The team wants an emblem on its robot's deck, in keeping with an army-vehicle theme. It is pure decoration.
- It stands on a flat, painted deck of 1.2 mm sheet, and a circle of 50 mm is free for it.
- It may rise 15 mm at most.
- One 2.9 x 9.5 mm tapping screw comes up through the deck in the middle of that circle. Nothing else holds it.
- It should read as a cog with a crown from a few metres away, and still look right if it gets turned by a knock.
- It gets painted one colour, so relief has to do the work.
- We need a single one for this year's robot.

With one colour only, the emblem depends on shadow. I give it three levels: a toothed disc, a stepped cone, and a ring of beads as the crown. The disc is 44 mm across with 28 round notches in its rim. It is 3 mm thick and floats 1.5 mm above the deck, so a dark line shows all round it. The eight beads have a 2.5 mm radius, and the whole badge is 12 mm high.

The undercut below the disc and the beads would be awkward to mill, and one piece doesn't justify a mould. Printing in nylon powder makes both without supports, and the piece is then painted.

A 2.4 mm pilot hole, 9.5 mm deep, takes the screw from below and leaves 2.5 mm of material above it. Only friction stops the badge from turning, but the pattern repeats all round, so a turn hardly shows.

CAD program (CadQuery, mm):

```python
"""Deck badge."""

import cadquery as cq

TAPPING_PILOT = 2.4
BADGE_D = 44
BADGE_TEETH = 28
BADGE_CROWN_D = 24
BADGE_HEIGHT = 11


def turned(*profile):
    """The half section through these (radius, z) corners."""
    return cq.Workplane("XZ").polyline(profile).close()


body = turned((0, 0), (BADGE_D / 2 - 5, 0), (BADGE_D / 2 - 5, 5), (BADGE_CROWN_D / 2 + 2, 7), (BADGE_CROWN_D / 2 - 2, BADGE_HEIGHT - 1),
              (0, BADGE_HEIGHT + 1)).revolve(360, (0, 0), (0, 1))

notches = (
    cq.Workplane("XY", origin=(0, 0, 1.5))
    .polarArray(BADGE_D / 2, 0, 360, BADGE_TEETH)
    .circle(1.6)
    .extrude(3)
)
rim = cq.Workplane("XY", origin=(0, 0, 1.5)).circle(BADGE_D / 2).extrude(3).cut(notches)

studs = (
    cq.Workplane("XY", origin=(0, 0, BADGE_HEIGHT - 3))
    .polarArray(BADGE_CROWN_D / 2 - 1, 0, 360, 8)
    .sphere(2.5)
)

pilot = cq.Workplane("XY").circle(TAPPING_PILOT / 2).extrude(9.5)

result = body.union(rim).union(studs).cut(pilot)
```
